A belt drives the elbow of a robot arm. This shaft takes the drive from the belt's pulley through the arm's wall into a strain wave reducer, at 4,800 rpm. 1,500 needed a year.

Along the axis, from the wall's outer face, outward positive:
- Reducer's input hub: face at -11 mm, bore 12 mm, 13.5 mm deep, with a flat 5 mm from the axis. An M4 screw, put in from the pulley's end, must pull the hub onto the shaft.
- Lip seal for a 15 mm shaft, between hub and bearing; grease inside, dry belt outside.
- Ball bearing 12x24x6, from -3.5 to +2.5 mm.
- Second ball bearing, 8x19x6, on the hub's far tip, from -50.8 to -44.8 mm. The two together keep the shaft from tilting.
- Pulley: bore 12 mm with the same flat, from +2.5 to +18 mm; the belt's middle is at +11 mm.

Torque peaks at 2.8 N m, and the belt pulls sideways with about 220 N.

The lip seal decides the material: it would wear a groove into soft steel at 4,800 rpm. I turn the shaft from C45, mill the flats, harden it, and grind journals and seal track.

Both ends are 12.006 mm, a light press for the bearing. Between them a 15 mm collar runs from -11 to -3.5 mm. It does three jobs: the hub is drawn against one end, the bearing sits against the other, and the seal runs on it.

A 4.5 mm hole passes right through for the M4 screw. The inner end stops at -24 mm, 0.5 mm short of the hub's floor, so the hub seats on the collar and not on the shaft's tip. Flats of 12 and 14 mm carry the torque.

The belt's 220 N acts 11.5 mm from the bearing's middle: 2.5 N m, or 15 MPa in the hollow 12 mm section.

The part in CadQuery (millimetres):

```python
"""Elbow input shaft."""

import cadquery as cq

LEAD_IN = 0.4
CLEAR = 4.5
SNUG = 0.006

d, collar = 12, 15
z = (-24, -11, -3.5, 18)
flats = (12, 14)
flat_at = d / 2 - 1


def flatten(shaft, z0, z1):
    """Takes the flat off a shaft that is being built."""
    return shaft.cut(
        cq.Workplane("XY", origin=(flat_at + 2, 0, z0))
        .box(4, d, z1 - z0, centered=(True, True, False))
    )


def turned(diameter, z0, z1):
    """A turned length with its outer corners broken."""
    return (
        cq.Workplane("XY", origin=(0, 0, z0))
        .circle(diameter / 2)
        .extrude(z1 - z0)
        .faces("<Z or >Z")
        .edges()
        .chamfer(LEAD_IN)
    )


piece = turned(d + SNUG, z[0], z[3]).union(turned(collar, z[1], z[2]))
piece = flatten(piece, z[0], z[0] + flats[0])
piece = flatten(piece, z[3] - flats[1], z[3])
piece = piece.cut(
    cq.Workplane("XY", origin=(0, 0, z[0])).circle(CLEAR / 2).extrude(z[3] - z[0])
)

result = piece
```
